Two adjustable struts brace the mast of a driverless stacker, each pulled with up to 15 kN and pushed with up to 5 kN. This piece is the upper link: it is fixed for good to the end face of a clevis, which has a 22 mm bore, and screws into a sleeve tapped M24, 70 mm deep, whose mouth lies 340 mm from that face when the mast is plumb. A 12 mm lock nut goes between, and the strut must adjust by at least 8 mm either way; we make 120 a year.

Everything on this link is round and on one axis, so it is turned from bright S355 bar, which also welds well to the clevis.

A pilot, 21.8 mm across and 15 mm long, centres it in the clevis bore while the shoulder is welded. The body is 35 mm thick and 310 mm long. The M24 end brings the length to 400 mm from the shoulder, so 60 mm of thread sit in the sleeve. From there it can go 9 mm further in. It can come 35 mm out and still hold about a full diameter of thread.

The weakest section is the 19.8 mm undercut behind the thread: 15,000 / 308 = 49 MPa.

With the clevis pinned, the rod can be set only in half turns, which are steps of 1.5 mm.

CAD program (OpenSCAD, mm):

```openscad
// Strut rod.

$fn = 96;

CLEVIS_PILOT = 22;
STRUT_ROD = 310;
STRUT_THREAD = 90;

pilot = CLEVIS_PILOT / 2 - 0.1;
end = STRUT_ROD + STRUT_THREAD;

module rod() {
    rotate_extrude()
        polygon([
            [0, -15],
            [pilot - 1, -15],
            [pilot, -14],
            [pilot, 0],
            [17.5, 0],
            [17.5, STRUT_ROD],
            [9.9, STRUT_ROD],
            [9.9, STRUT_ROD + 6],
            [12, STRUT_ROD + 6],
            [12, end - 2],
            [10, end],
            [0, end]
        ]);
}

rod();
```
